Each leg of a walking toy is steered at its top by a swinging link. Design that link.

The origin is on its fixed pivot, Z along the pivot pin, X toward the leg's top pin at X = 32. Both pins are 4.7 mm across and must turn freely. They have a 5.9 mm collar, of which up to 0.7 mm lies in the link, and 5.6 mm snap lips that need 0.8 mm of depth at the far face. The frame's face lies 4.1 mm from the link's middle plane on one side, and the leg's face 4.1 mm on the other; left and right legs use the link either way round.

It swings through 37° once a turn, at 34 turns a minute, dry. With a leg held and the motor stalled, count on 50 N along the link. The toy may fall from a table. Children reuse the link in other models, so it should take pins every 8 mm. 180,000 a year.

A beam of this size bears the 50 N load, so the pins and the 8 mm pitch set the shape.

Five holes at 8 mm give the 32 mm between pivot and leg and leave three for other models. Each is 4.9 mm across, 0.2 over the pin, with counterbores 6.2 mm wide and 0.8 deep at both faces. The link therefore works either way round.

The beam is 7.4 mm wide and 7.8 mm thick, which leaves 0.2 mm to frame and leg. Through a hole about 17 mm² remain: 50/17 = 3 MPa. The leg pulls on one side of the link and the frame on the other, each up to 8 mm from its middle plane, so bending of up to 50 × 8 = 400 N mm comes on top. The section modulus through a hole is about 18 mm³: 400/18 = 22 MPa, and 25 MPa in all. ABS yields at about 40 MPa, so the link holds.

I choose ABS, moulded in a plain two-plate mould. It is tough in a fall and holds its size well enough for pin fits. All holes run along the mould's opening, so no slides are needed. Pockets 2.8 mm deep between the holes, from both faces, keep the walls even and the holes round. The edges are rounded by 0.3 mm for small hands.

The model, in CadQuery:

```python
"""Rocker."""

from math import radians, tan
import cadquery as cq

PITCH = 8
BEAM_W, BEAM_T, BEAM_EDGE = 7.4, 7.8, 0.3
HOLE = 4.9  # pin hole of the system
CBORE, CBORE_DEPTH = 6.2, 0.8
TUBE = 6.7  # outside of the sleeve round each hole
POCKET_W, POCKET_DEPTH = 5, 2.8
DRAFT, POCKET_DRAFT = 0.55, 2
GAP = 0.1  # between moulded faces that lie together
HALF = BEAM_T / 2
SEAT = HALF - CBORE_DEPTH  # floor of a counterbore
SLOPE = tan(radians(DRAFT))
POCKET_SLOPE = tan(radians(POCKET_DRAFT))
SIDES = (1, -1)
ROCKER_HOLES = 5


def pin_hole():
    """A pin hole about Z with its two counterbores, drafted toward both mouths."""
    mouth, rim = HOLE / 2 + SEAT * SLOPE, CBORE / 2 - CBORE_DEPTH * POCKET_SLOPE
    return (
        cq.Workplane("XZ")
        .polyline([(0, -HALF), (CBORE / 2, -HALF), (rim, -SEAT), (mouth, -SEAT), (HOLE / 2, 0), (mouth, SEAT), (rim, SEAT), (CBORE / 2, HALF), (0, HALF)])
        .close()
        .revolve(360, (0, 0), (0, 1))
    )


def beam_pocket():
    """The coring between two holes on X, from both faces: a shallow recess and a deep pocket."""
    pocket = cq.Workplane("XY", origin=(0, 0, -HALF)).rect(PITCH, POCKET_W).extrude(POCKET_DEPTH, taper=POCKET_DRAFT)
    radius, height = TUBE / 2 + GAP / 2, POCKET_DEPTH - CBORE_DEPTH
    for side in SIDES:
        sleeve = cq.Solid.makeCone(
            radius,
            radius - height * POCKET_SLOPE,
            height,
            cq.Vector(side * PITCH / 2, 0, POCKET_DEPTH - HALF),
            cq.Vector(0, 0, -1),
        )
        pocket = pocket.cut(cq.Workplane(obj=sleeve))
    return pocket.mirror("XY", union=True)


length = (ROCKER_HOLES - 1) * PITCH
holes = [k * PITCH for k in range(ROCKER_HOLES)]

part = (
    cq.Workplane("XY", origin=(0, 0, -HALF))
    .center(length / 2, 0)
    .slot2D(length + BEAM_W, BEAM_W)
    .extrude(BEAM_T, taper=DRAFT)
    .faces("|Z")
    .edges()
    .fillet(BEAM_EDGE)
)

hole = pin_hole()
for x in holes:
    part = part.cut(hole.translate((x, 0, 0)))

pocket = beam_pocket()
for x in holes[:-1]:
    part = part.cut(pocket.translate((x + PITCH / 2, 0, 0)))

result = part
```
